Above the cake outlet the press's hood needs a lid that one person lifts off for washing. 60 a year.

Lengths run from the tail wall's outer face toward the drive. The tail wall takes 0 to 15 and the outlet wall 360 to 375, with level tops. Side panels run past the ends of both walls, 510 mm apart over their outsides, and each has a 25 mm lip turned inward, level with the wall tops. A second lid starts at 368.5 and must not be touched. Two cross stays will be welded under your part to locate and stiffen it. Their ears reach under the panels' lips, so the lid lifts only once the panels are off, and taking a panel off stops the screw. A bow handle with M6 inserts 120 mm apart goes in the middle, in line with the screw, and is screwed on from below. The lid keeps spray in, and hose water and hands out; it carries no other load.

Walls and panel lips support this lid on all four sides and the stays stiffen it, so a flat 2 mm sheet of brushed 304 will do. It weighs about 3 kg, easy for one hand.

It measures 369.5 x 510 mm. Lengthwise it runs from 3 mm beyond the tail wall to 366.5, which rests 6.5 mm on the outlet wall and leaves a 2 mm gap to the next lid. Across, it ends flush with the panels' outsides and covers their lips, so water falling on it runs off outside the joint.

The laser cuts the outline, the 3 mm corner radii and two 6.6 mm holes for the handle's screws. No edge is folded, because the sheet has to lie flat on the lips.

CAD program (OpenSCAD, mm):

```openscad
/*
Cake lid, built about its middle, with x toward the drive and its underside at z = 0.

TAIL_Y, OUTLET_Y and DUCT_Y count from a zero 420 mm driveward of the tail wall's outer face.
*/

$fn = 96;

SHEET = 2;
WALL = 15;
CLEAR_6 = 6.6;  // M6 screw: clearance hole
HALF_W = 253;
TAIL_Y = -420;
OUTLET_Y = -60;
DUCT_Y = 590;
GAP = 1;
LIDS = [
    [TAIL_Y - 3, OUTLET_Y + WALL / 2 - GAP],
    [OUTLET_Y + WALL / 2 + GAP, DUCT_Y - 4]
];
HANDLE_PITCH = 120;
CORNER_R = 3;

module lid(x0, x1) {
    linear_extrude(height = SHEET)
        difference() {
            offset(r = CORNER_R)
                offset(delta = -CORNER_R)
                    square([x1 - x0, 2 * (HALF_W + SHEET)], center = true);
            for (x = [-HANDLE_PITCH / 2, HANDLE_PITCH / 2])
                translate([x, 0])
                    circle(d = CLEAR_6);
        }
}

lid(LIDS[0][0], LIDS[0][1]);
```
